This is the left shoe of a child-sized show robot: it hides the bolted foot of the steel leg and carries the leg's outer shells, but none of the robot's weight. Take the leg tube's axis and the deck's top as datum. The tube is 25 mm in diameter. Its base plate is 50 mm wide and 78 mm long, with bolt heads up to 7.8 mm above the deck. The deck has 5.5 mm holes 58 mm ahead and 10 mm inboard, and 50 mm behind on the axis; screws can come up through them. The shin shell starts 34.8 mm up. It reaches 33 mm inboard, 37 mm outboard, 38 mm forward and 48 mm back, and has a 6.4 mm socket 26 mm ahead and a 6.4 × 7.6 mm slot 28 mm behind, both through its 2 mm floor. Neighbours leave 40 mm inboard, 44 mm outboard and 66 mm behind. Shoes will kick it indoors. Eighty are made yearly.

Since the tube carries the robot, the shoe can be a hollow shell, open underneath so that it drops over the base plate and bolts. It is printed in PA12 and painted; 80 left feet a year don't pay for a mould.

The sole is 80 × 157 mm, with its toe 94 mm ahead of the tube. That stays 3 mm off the inboard neighbour and 1 mm off the outboard one. The wall is 3 mm thick because this is the part that gets kicked. On the slope above the toe it thins to about 2.4 mm; the toe's upright front keeps 3 mm or more, but is only 8 mm high, so a shoe can hit the slope too. Kick the first print there; if it cracks, WALL = 4 leaves about 3.2 mm.

A 3 mm web closes the top and has a 25.8 mm hole, which steadies the shell on the tube with 0.4 mm of play all round. Two 6 mm pegs, 4 mm high, stop the shin from turning. The top rim stands 2 mm proud of the shin at the sides, 5 mm in front and 10 mm behind, like a shoe's collar, so a small mismatch doesn't show.

Two 11 mm bosses over the deck's holes have 3.3 mm pilots, 15 mm deep, for tapping screws. No fastener is visible.

The model, in CadQuery:

```python
"""Left foot, where it stands on the robot: the leg tube's axis is at x = 80, y = 0 and the deck's top at z = 115.2. -y is ahead, +x outboard."""

import math
import cadquery as cq

WALL = 3
DECK_TOP = 115.2
LEG_X = 80
ANKLE_Z = 150
FOOT = [(DECK_TOP, 43, 123, -94, 63, 5), (123, 43, 123, -92, 63, 5), (137, 44, 121, -66, 61, 4.5), (ANKLE_Z, 45, 119, -43, 58, 4)]
PEG_D, PEG_L = 6, 4
LEG_D = 25


def section(z, x0, x1, y0, y1, n, mid):
    """The outline across Z at z: x0 to x1 wide at y = mid, y0 to y1 long. n: 2 an ellipse, 3 full, 6 nearly square."""
    x, half, edges = (x0 + x1) / 2, (x1 - x0) / 2, []
    for high in (y1 - mid, y0 - mid):
        turns = [k * math.pi / 400 for k in range(401)]
        rise = [abs(math.sin(t)) ** (2 / n) if 0 < k < 400 else 0 for k, t in enumerate(turns)]
        fine = [cq.Vector(x + half * math.copysign(abs(math.cos(t)) ** (2 / n), math.cos(t)), mid + high * r, z) for t, r in zip(turns, rise)]
        run = [0]
        for a, b in zip(fine, fine[1:]):
            run.append(run[-1] + (b - a).Length)
        points = [fine[0]]
        for k in range(1, 12):
            s = run[-1] * k / 12
            i = sum(r <= s for r in run) - 1
            points.append(fine[i] + (fine[i + 1] - fine[i]) * ((s - run[i]) / (run[i + 1] - run[i])))
        points.append(fine[-1])
        ways = [cq.Vector(0, way * math.copysign(run[-1] / 12, high), 0) for way in (1, -1)]
        edges.append(cq.Edge.makeSpline(points, tangents=ways, parameters=list(range(13)), scale=False))
    return cq.Wire.assembleEdges(edges)


def even(rows):
    """Rows at even steps, on curves that pass through the given ones and never overshoot them: a loft through uneven sections bulges."""
    steps = [math.hypot(b[0] - a[0], max(abs(v - u) for u, v in zip(a[1:5], b[1:5]))) for a, b in zip(rows, rows[1:])]
    rates = [[(v - u) / h for u, v in zip(a, b)] for a, b, h in zip(rows, rows[1:], steps)]
    slopes = [rates[0], *([2 * p * q / (p + q) if p * q > 0 else 0 for p, q in zip(a, b)] for a, b in zip(rates, rates[1:])), rates[-1]]
    out, count = [], min(max(round(sum(steps) / 15), 20), 40)
    for i in range(count):
        s, k = i * sum(steps) / (count - 1), 0
        while k < len(steps) - 1 and s > steps[k]:
            s, k = s - steps[k], k + 1
        t, h = s / steps[k], steps[k]
        out.append([
            (1 + 2 * t) * (1 - t) ** 2 * a + t * (1 - t) ** 2 * h * p + t * t * (3 - 2 * t) * b + t * t * (t - 1) * h * q
            for a, b, p, q in zip(rows[k], rows[k + 1], slopes[k], slopes[k + 1])
        ])
    return out


def laid(rows, wall, past):
    """The rows of the outside, or of the room a wall further in, which runs past both ends."""
    rows = [(*r, (r[3] + r[4]) / 2) for r in rows]
    if not wall:
        return even(rows)
    inside = []
    for k, r in enumerate(rows):
        a, b = rows[max(k - 1, 0)], rows[min(k + 1, len(rows) - 1)]
        sides = [r[i] + wall * math.hypot(1, (b[i] - a[i]) / (b[0] - a[0])) * (1 if i % 2 else -1) for i in range(1, 5)]
        inside.append([r[0], *sides, *r[5:]])
    inside[0][0] -= past
    inside[-1][0] += past
    return even(inside)


def body(rows, wall=0, past=1):
    """A smooth solid through rows (z, x0, x1, y0, y1, fullness). With wall: the room inside."""
    return cq.Workplane(obj=cq.Solid.makeLoft([section(*r) for r in laid(rows, wall, past)]))


PILOT_D = 3.3  # for 4.2 thread-forming screws
FOOT_SCREWS = [(70, -58), (LEG_X, 50)]
LEG_PEGS = [(LEG_X, -26), (LEG_X, 28)]


def make_left_foot():
    """A hollow length of leg, open below and closed above by a web that rides on the tube. Pegs clock it to the next."""
    web = cq.Workplane("XY", origin=(100, 0, ANKLE_Z - WALL)).box(200, 400, WALL + 2, centered=(True, True, False))
    bosses = cq.Workplane("XY", origin=(0, 0, ANKLE_Z)).pushPoints(FOOT_SCREWS).circle(11 / 2).extrude(-50)
    room = body(FOOT, WALL).cut(web).cut(bosses)

    bore = cq.Workplane("XY", origin=(LEG_X, 0, DECK_TOP)).circle((LEG_D + 0.8) / 2).extrude(ANKLE_Z - DECK_TOP)
    pegs = cq.Workplane("XY", origin=(0, 0, ANKLE_Z)).pushPoints(LEG_PEGS).circle(PEG_D / 2).extrude(PEG_L)
    pilots = cq.Workplane("XY", origin=(0, 0, DECK_TOP)).pushPoints(FOOT_SCREWS).circle(PILOT_D / 2).extrude(15)
    return body(FOOT).cut(room).cut(bore).union(pegs).cut(pilots)


result = make_left_foot()
```
